The housing of a tilting camera head hangs on one side. From its centre on the tilt axis (x to the arm, y up, z forward), two 21 x 4 bearings sit at x 17 and 27 and take about 560 and 460 N, on a 15 mm hub whose 3 mm stop pin at x 12.6, tip radius 9.3, must meet stops at 50° down and 95° up with 3 N m. A servo fills x -21.4 to 1.6, y ±10 and z -24.5 to 9.5, and its 24 wide bracket needs M2 threads at (21, ±9.5) in a face at z 12.5; a cable clip needs an M3 thread at (0, -25.5), z -1.5. A front plate goes on at z 27 (M3 on a 49 square, one way only) and a rear plate at z -27 (M2 at ±26.5, 0); the arm lies at x 30.3, and the body below leaves a radius of 45.8. 500 a year.

Everything hangs on the two bearings, so one bore of 21.03 seats both, in a block that is one piece with the side wall. The inner bearing stops on a shoulder 15 deep. Retaining compound takes up the 0.03 of play and holds both outer rings. I mill the shell from 6061 bar, hollowing it from both ends and then boring the side. An extruded profile would carry the block along all 54 mm where 24.5 is enough.

The head is 60 square with walls of 1.2, and webs 3 thick tie the block to top and bottom. A lug on the same level takes the clip.

The block ends in a wall 2.5 thick with an arc cut for the stop pin. At a radius of 8.4, 3 N m is about 360 N on a line of contact 1.25 long, so the pin will dent the aluminium slightly until it beds in.

Bosses at the front corners hold 8 mm of M3 thread; the two away from the arm are 10.5 long, and the two on the arm's side run on down to the webs. A half-round key in the top wall lets the front plate on one way only. The shell is anodised black.

CAD program (FreeCAD, mm):

```python
"""Head shell."""

import math

import FreeCAD as App
import Part
from FreeCAD import Vector

LEAD = 0.3
HEAD_W = 60
HEAD_R = 5.5
HEAD_DEEP = 60
ARM_GAP = 0.3
FACE_PITCH = 49
HEAD_WALL = 1.2
ARM_X = HEAD_W / 2 + ARM_GAP
TILT_RANGE = (-45, 90)
OVERRUN = 5
PITCH = {2: 0.4, 2.5: 0.45, 3: 0.5, 12: 0.5}
POINT = 118
STOP_D = 3
BOND = 0.03
TILT_OD = 21
BEARING_W = 4
ROOT_STEP_H = 1
ARM_STEP = ARM_GAP + ROOT_STEP_H
PLATE_T = 3
SHELL_L, HEAD_ROOM, HEAD_FILLET = HEAD_DEEP - 2 * PLATE_T, HEAD_W - 2 * HEAD_WALL, 4.1
BOSS_L = 10.5
FACE_BOSS_R = 2.75
FACE_THREAD = 8
KEY_D = 3
BACK_SCREWS, BACK_BOSS_R, BACK_THREAD = [(-26.5, 0), (26.5, 0)], 2.5, 5.7
TILT_SPACER, TILT_RELIEF_D, TILT_RELIEF, TILT_PASS_D, SECTOR_D, SECTOR_T = 6, 19.6, 1, 15.5, 19.2, 2.5
TILT_BEARING_X = [ARM_X - ARM_STEP - BEARING_W - k * (BEARING_W + TILT_SPACER) for k in (0, 1)]  # the inner one stops on the shell's shoulder
SEAT_DEEP = HEAD_W / 2 - TILT_BEARING_X[1]
BLOCK_T, BLOCK_W, BLOCK_FRONT, BLOCK_BACK = SEAT_DEEP + TILT_RELIEF + SECTOR_T, 24, 12.5, 12
BLOCK_X = HEAD_W / 2 - BLOCK_T
BLOCK_SCREWS, BLOCK_THREAD = [(21, -9.5), (21, 9.5)], 4.2
WEB_T, WEB_END, LUG_R, CLIP_SCREW = 3, 18, 3.5, (0, -25.5)
STOP_FACE_R = 10.4
STOP_SLOT = 3.4


def square(pitch):
    return [(x * pitch / 2, y * pitch / 2) for x, y in ((1, 1), (-1, 1), (-1, -1), (1, -1))]


def rounded(points):
    """The face inside a polygon with rounded corners, each given as (x, y, radius)."""
    arcs = []
    for i, (x, y, r) in enumerate(points):
        before, after = points[i - 1], points[(i + 1) % len(points)]
        p = Vector(x, y, 0)
        a = (Vector(before[0], before[1], 0) - p).normalize()
        b = (Vector(after[0], after[1], 0) - p).normalize()
        half = a.getAngle(b) / 2
        inward = (a + b).normalize()
        t = r / math.tan(half)
        arcs.append((p + a * t, p + inward * (r / math.sin(half) - r), p + b * t))
    edges = []
    for i, (start, mid, end) in enumerate(arcs):
        last = arcs[i - 1][2]
        if (start - last).Length > 1e-6:  # neighbouring arcs may touch
            edges.append(Part.LineSegment(last, start).toShape())
        edges.append(Part.Arc(start, mid, end).toShape())
    return Part.Face(Part.Wire(edges))


def round_boss(x, y, r):
    """The corners that lead the hollow's outline around a round boss on the nearest wall.
    The boss and the fillets at its foot share their tangents, which meet at the tip."""
    centre = Vector(x, y, 0)
    outward = Vector(x, y, 0).normalize()
    along = Vector(-outward.y, outward.x, 0)
    h = HEAD_ROOM / 2 - centre.Length
    lean = math.asin((HEAD_FILLET - h) / (HEAD_FILLET + r))
    tip = h + r / math.sin(lean)
    foot = tip * math.tan(lean)
    base = outward * (HEAD_ROOM / 2)
    corners = [(base - along * foot, HEAD_FILLET), (base - outward * tip, r), (base + along * foot, HEAD_FILLET)]
    return [(p.x, p.y, radius) for p, radius in corners]


def room_corner(end, quarter):
    """One corner of the hollow, counted counterclockwise from +x +y; at the front a screw boss fills it."""
    wall = HEAD_ROOM / 2
    side = FACE_PITCH / 2 - FACE_BOSS_R
    if end > 0:
        points = [(wall, side, HEAD_FILLET), (side, side, FACE_BOSS_R), (side, wall, HEAD_FILLET)]
    else:
        points = [(wall, wall, HEAD_FILLET)]
    for _ in range(quarter):
        points = [(-y, x, r) for x, y, r in points]
    return points


def drilled_depth(d, thread):
    return thread + 2 * PITCH[d]


def blind(d, depth, pilot, pilot_depth):
    """A tapped or reamed blind hole down from z = 0, with the pilot hole and its point below."""
    tip = -pilot_depth - pilot / 2 / math.tan(math.radians(POINT / 2))
    points = [(0, 0), (0, tip), (pilot / 2, -pilot_depth), (pilot / 2, -depth), (d / 2, -depth), (d / 2, 0), (0, 0)]
    profile = Part.Face(Part.makePolygon([Vector(x, 0, z) for x, z in points]))
    return profile.revolve(Vector(0, 0, 0), Vector(0, 0, 1), 360)


def tapped(d, thread):
    return blind(d, thread, d - PITCH[d], drilled_depth(d, thread))


def head_outline():
    return rounded([(x, y, HEAD_R) for x, y in square(HEAD_W)])


def head_room(end, stage):
    """The hollow as it is milled from the front (end 1) or the back (end -1).
    Stage 0 leaves that end's screw bosses, stage 1 the bearing block too, stage 2 also the web that braces it and the clip's lug."""
    wall = HEAD_ROOM / 2
    if stage == 2:
        web = [(BLOCK_X, BLOCK_W / 2 - 1, HEAD_FILLET), (WEB_END, wall, HEAD_FILLET)]
        points = [(x, -y, r) for x, y, r in web[::-1]] + web
    else:
        points = room_corner(end, 3)
        if stage == 1:
            block = [(wall, -BLOCK_W / 2, HEAD_FILLET), (BLOCK_X, -BLOCK_W / 2, 1)]
            points += block + [(x, -y, r) for x, y, r in block[::-1]]
        elif end < 0:
            points += round_boss(*BACK_SCREWS[1], BACK_BOSS_R)
        points += room_corner(end, 0)
    if end > 0:  # keys the faceplate
        points += round_boss(0, wall, KEY_D / 2)
    points += room_corner(end, 1)
    if end < 0:
        points += round_boss(*BACK_SCREWS[0], BACK_BOSS_R)
    points += room_corner(end, 2)
    if stage == 2:
        points += round_boss(*CLIP_SCREW, LUG_R)
    return rounded(points)


def head_levels(end):
    """The z down to which each stage goes; the last one reaches behind the other end's bosses."""
    return BLOCK_FRONT if end > 0 else -BLOCK_BACK, end * WEB_T / 2, -end * (SHELL_L / 2 - BOSS_L)


def stop_sector(depth):
    """The hub's way through the block, and the arc in which its stop pin runs; x toward the back, y up."""
    low, high = TILT_RANGE[0] - OVERRUN - 90, TILT_RANGE[1] + OVERRUN - 90
    base, up = Vector(0, 0, -depth), Vector(0, 0, 1)
    sector = Part.makeCylinder(SECTOR_D / 2, depth, base, up, high - low).rotated(Vector(0, 0, 0), up, low)
    slots = []
    for a, inward in ((low, 1), (high, -1)):  # the stop faces run on past the pin's tip, so that it bears with its flank
        y = inward * (STOP_SLOT - STOP_D) / 2
        r = STOP_SLOT / 2
        p1, p2 = Vector(0, y - r, -depth), Vector(STOP_FACE_R - r, y - r, -depth)
        p3, p4 = Vector(STOP_FACE_R - r, y + r, -depth), Vector(0, y + r, -depth)
        slot = Part.Face(Part.Wire([
            Part.LineSegment(p1, p2).toShape(),
            Part.Arc(p2, Vector(STOP_FACE_R, y, -depth), p3).toShape(),
            Part.LineSegment(p3, p4).toShape(),
            Part.LineSegment(p4, p1).toShape(),
        ]))
        slots.append(slot.extrude(Vector(0, 0, depth)).rotated(Vector(0, 0, 0), up, a))
    hub = Part.makeCylinder(TILT_PASS_D / 2, depth, base, up)
    return hub.multiFuse([sector] + slots).removeSplitter()


SIDE_PLANE = App.Placement(Vector(HEAD_W / 2, 0, 0), App.Rotation(Vector(0, 1, 0), 90))

shell = head_outline().translated(Vector(0, 0, -SHELL_L / 2)).extrude(Vector(0, 0, SHELL_L))
rims = [e for e in shell.Edges if abs(abs(e.CenterOfMass.z) - SHELL_L / 2) < 1e-6]
shell = shell.makeChamfer(LEAD, rims)

for end in (1, -1):
    for stage, z in enumerate(head_levels(end)):
        room = head_room(end, stage).translated(Vector(0, 0, z)).extrude(Vector(0, 0, end * SHELL_L))
        shell = shell.cut(room).removeSplitter()

for x, y in square(FACE_PITCH):
    shell = shell.cut(tapped(3, FACE_THREAD).translated(Vector(x, y, SHELL_L / 2)))
for x, y in BACK_SCREWS:
    hole = tapped(2, BACK_THREAD).rotated(Vector(0, 0, 0), Vector(1, 0, 0), 180)
    shell = shell.cut(hole.translated(Vector(x, y, -SHELL_L / 2)))
for x, y in BLOCK_SCREWS:
    shell = shell.cut(tapped(2, BLOCK_THREAD).translated(Vector(x, y, BLOCK_FRONT)))
shell = shell.cut(Part.makeCylinder(3 / 2, 2 * WEB_T, Vector(CLIP_SCREW[0], CLIP_SCREW[1], -WEB_T)))

# one bore seats both 6702
side, inward = Vector(HEAD_W / 2, 0, 0), Vector(-1, 0, 0)
seat_r, lead_r = (TILT_OD + BOND) / 2, TILT_OD / 2 + LEAD
shell = shell.cut(Part.makeCylinder(seat_r, SEAT_DEEP, side, inward))
shell = shell.cut(Part.makeCone(lead_r, seat_r, lead_r - seat_r, side, inward))
shell = shell.cut(Part.makeCylinder(TILT_RELIEF_D / 2, SEAT_DEEP + TILT_RELIEF, side, inward))
shell = shell.cut(stop_sector(BLOCK_T + 1).transformed(SIDE_PLANE.toMatrix()))

result = shell.removeSplitter()
Part.show(result)
```
